Close a six-cell marine lead-acid battery gas-tight, cell by cell, hold both terminals and let the owner add water; 500,000 a year, in salt spray, with sulphuric acid 30 mm below the rim. From the centre of the polypropylene case's rim (x across, y along), the walls are 168 × 286 mm outside and 2.2 mm thick, the 1.3 mm partitions, which may bow, stand every 47.15 mm, and strap legs pass the ends 291.6 mm apart. Two terminals, the positive one at the −y end, seat 5.5 mm above the rim, each with a ringed 19 mm shank 13 mm long at (44, ±126), open below for a post, and a 27 mm foot 3.5 mm deep at (44, ±93), where a nut takes up to 10 Nm; two 48.5 × 135 mm vent caps seat 10.5 mm up, with a barrel per cell at x = −18, whose 18.6 mm lip seals 12 mm down.

Every cell needs its own seal, so I injection mould the cover in PP, which resists the acid and heat seals to the PP case. Ribs 3.2 mm wide meet the 1.3 mm partitions, with 0.95 mm to spare on each side. Three forks per rib, 6 mm wide at the mouth, lead a bowed partition into a 1.8 mm slot.

The cover is moulded round both terminals, so plastic fills in between their rings and closes 2 mm thick under each foot. Tightening the nut pushes the foot sideways with 10 / 0.033 = 300 N, or 300 / (26 × 3.5) = 3.3 MPa on the plastic.

Each fill well is 19 mm wide at the top and tapers 1.5° a side to release its mould pin. It ends 4 mm above the acid. A 3 mm slot lets gas out if acid covers the mouth, and stops 4 mm below the cap's lip, which therefore seals on an unbroken wall.

The model, in CadQuery:

```python
"""Cover. Heights run from the underside of the case, whose rim is at z = 194."""

import cadquery as cq
from math import cos, radians, tan

DRAFT = 1
CASE_W = 168
CASE_H = 194
CASE_R = 4
CASE_L = 286
CELLS = 6
WALL = 2.2
PARTITION = 1.3
CELL_PITCH = (CASE_L - 2 * WALL + PARTITION) / CELLS
CELL_W, CELL_L, CELL_R = CASE_W - 2 * WALL, CELL_PITCH - PARTITION, 2.5
CELL_YS = [(k - (CELLS - 1) / 2) * CELL_PITCH for k in range(CELLS)]
REST_Z = 20
LEDGE_Z = 188.5
COVER_W, COVER_Z, COVER_TOP, COVER_R, COVER_T = 173, 190.3, 199.5, 5, 2.5
COVER_L = CASE_L + COVER_W - CASE_W
PLINTH_TOP, PLINTH_OUT = 204.5, 1.5
WELL_D, WELL_TAPER, WELL_Z, WELL_WALL = 19, 1.5, 168, 1.7
SEAL_W, FORK_XS, FORK_W, FORK_T, FORK_H = 3.2, (-65, 12, 68), 8, 1.6, 6  # seal ribs, and the forks that lead the partitions onto them
SIGN_L, SIGN_W, SIGN_H, SIGN_OFF = 9, 2, 0.8, 23
VENT_X, VENT_W, VENT_L = -18, 48.5, 135
VENT_YS = (CELL_YS[1], CELL_YS[4])
VENT_CORNER = 7.5
POST_X, POST_Y, STUD_OFF = 44, COVER_L / 2 - 19.5, 33
SHANK_D, SHANK_AF, SHANK_L, RING_H, RING_PITCH, RINGS = 19, 20.5, 13, 1.2, 3, 3
ANCHOR_D, ANCHOR_L = 27, 3.5  # takes the nut's torque and the cable's prying
PLATE_H = 125
LUG_H = 12
LUG_IN = 4
SEP_WEB = 0.25
PLATE_Z = REST_Z + SEP_WEB  # foot of the positive plates, which stand on the case's floor ribs with a separator between
STRAP_Z = PLATE_Z + PLATE_H + LUG_H - LUG_IN
WELD_H = 23


def run(height, angle):
    """How far a drafted face leans over a height."""
    return height * tan(radians(angle))


def level(z):
    return cq.Workplane("XY", origin=(0, 0, z))


def both_sides(half):
    """A symmetric outline from the points of its right half."""
    return [*half, *[(-x, y) for x, y in reversed(half)]]


def rounded(width, length, radius):
    return cq.Sketch().rect(width, length).vertices().fillet(radius)


def put(part, places):
    """Copies of a part at each of the places."""
    return cq.Workplane("XY").pushPoints(places).eachpoint(lambda loc: part.val().moved(loc))


def weld_places():
    """The middle of each intercell weld, on alternate sides."""
    return [(-POST_X * (-1) ** k, y + CELL_PITCH / 2, STRAP_Z + WELD_H) for k, y in enumerate(CELL_YS[:-1])]


def vent_plan(inset):
    """The vent caps' outlines with their cut corners, drawn in by inset."""
    return (
        cq.Sketch()
        .push([(VENT_X, y) for y in VENT_YS])
        .rect(VENT_W - 2 * inset, VENT_L - 2 * inset)
        .reset()
        .vertices()
        .chamfer(VENT_CORNER - inset + run(inset, 22.5))
        .reset()
    )


def shank():
    """The bushing's shank: its rings seal in the cover, and its hexagon keeps it from turning."""
    r = SHANK_D / 2
    rings = [(r + out, -COVER_T - k * RING_PITCH - down) for k in range(RINGS) for out, down in ((0, 0), (RING_H, 0.4), (RING_H, 1.4), (0, 1.8))]
    hexagon = cq.Workplane("XY").polygon(6, SHANK_AF / cos(radians(30))).extrude(-RING_PITCH)
    return (
        cq.Workplane("XZ")
        .polyline([(0, -SHANK_L), (r, -SHANK_L), *reversed(rings), (r, 0), (0, 0)])
        .close()
        .revolve(360, (0, 0, 0), (0, 1, 0))
        .union(hexagon)
    )


def anchor():
    """The dovetailed foot under the stud."""
    return cq.Workplane(obj=cq.Solid.makeCone(ANCHOR_D / 2, ANCHOR_D / 2 - 1, ANCHOR_L, cq.Vector(0, 0, -ANCHOR_L)))


def hanging_cone(radius, top, bottom):
    return cq.Workplane(obj=cq.Solid.makeCone(radius - run(top - bottom, WELL_TAPER), radius, top - bottom, cq.Vector(0, 0, bottom)))


def cover_body():
    """The cover's outside, with plinths and polarity signs."""
    plinths = level(COVER_TOP).placeSketch(vent_plan(-PLINTH_OUT)).extrude(PLINTH_TOP - COVER_TOP, taper=7)
    signs = (
        level(COVER_TOP)
        .pushPoints([(POST_X + SIGN_OFF, POST_Y), (POST_X + SIGN_OFF, -POST_Y)])
        .slot2D(SIGN_L, SIGN_W, 90)
        .extrude(SIGN_H)
    )
    crossbar = level(COVER_TOP).pushPoints([(POST_X + SIGN_OFF, -POST_Y)]).slot2D(SIGN_L, SIGN_W).extrude(SIGN_H)
    return (
        level(COVER_Z)
        .placeSketch(rounded(COVER_W, COVER_L, COVER_R))
        .extrude(COVER_TOP - COVER_Z, taper=2.5)
        .edges(">Z")
        .fillet(1.5)
        .union(plinths)
        .union(signs.union(crossbar))
    )


def fork():
    """Hangs across a seal rib, and combs a bowed partition into line."""
    slot = PARTITION / 2 + 0.25
    mouth = (
        cq.Workplane("YZ")
        .polyline(both_sides([(FORK_W / 2 - 1, CASE_H - FORK_H), (slot, CASE_H - 1.5), (slot, CASE_H)]))
        .close()
        .extrude(FORK_T, both=True)
    )
    return (
        level(COVER_TOP - COVER_T)
        .rect(FORK_T, FORK_W)
        .extrude(CASE_H - FORK_H - COVER_TOP + COVER_T, taper=DRAFT)
        .cut(mouth)
    )


# gas room over each cell; the ribs between are sealed to the partitions
cells = (
    cq.Sketch()
    .rarray(1, CELL_PITCH, 1, CELLS)
    .rect(CELL_W, CELL_L)
    .reset()
    .vertices()
    .fillet(CELL_R)
    .reset()
    .rarray(1, CELL_PITCH, 1, CELLS - 1)
    .rect(CASE_W, SEAL_W, mode="s")
    .reset()
)
hollow = vent_plan(COVER_T - PLINTH_OUT)
rooms = (
    level(CASE_H)
    .rect(CASE_W, CASE_L)
    .extrude(COVER_TOP - COVER_T - CASE_H)
    .union(level(COVER_TOP - COVER_T).placeSketch(hollow).extrude(PLINTH_TOP - COVER_TOP, taper=7))
    .intersect(level(CASE_H).placeSketch(cells).extrude(PLINTH_TOP - CASE_H, taper=DRAFT))
)

wells = [(VENT_X, y) for y in CELL_YS]
posts = [(POST_X, side * POST_Y) for side in (-1, 1)]
studs = [(POST_X, side * (POST_Y - STUD_OFF)) for side in (-1, 1)]

cover = cover_body().cut(
    level(COVER_Z).placeSketch(rounded(CASE_W + 0.8, CASE_L + 0.8, CASE_R)).extrude(CASE_H - COVER_Z, taper=2)
)
rim = cover.faces("<Z").val()
cover = cover.newObject(rim.innerWires()[0].Edges()).chamfer(0.7)
cover = cover.cut(rooms)
cover = cover.union(put(fork(), [(x, y) for x in FORK_XS for _, y, _ in weld_places()]))

for places, top, bottom, radius, room in (  # fill wells and bosses round the bushings
        (wells, PLINTH_TOP - COVER_T, WELL_Z, WELL_D / 2 + WELL_WALL, hanging_cone(WELL_D / 2, PLINTH_TOP, WELL_Z)),
        (posts, COVER_TOP - COVER_T, COVER_TOP - SHANK_L, SHANK_AF / 2 + RING_H + WALL, shank().rotate((0, 0, 0), (0, 0, 1), 90).translate((0, 0, COVER_TOP))),
        (studs, COVER_TOP - COVER_T, CASE_H, ANCHOR_D / 2 + WALL, anchor().translate((0, 0, COVER_TOP)))):
    boss = hanging_cone(radius, top, bottom)
    cover = cover.union(put(boss, places)).cut(put(room, places))

# slots let gas out when acid covers a well's mouth
gas_slot = (
    cq.Workplane("YZ")
    .polyline(both_sides([(3 / 2, WELL_Z), (3 / 2 - run(LEDGE_Z - WELL_Z, DRAFT), LEDGE_Z)]))
    .close()
    .extrude(WELL_D)
)
cover = cover.cut(put(gas_slot, wells))

result = cover
```
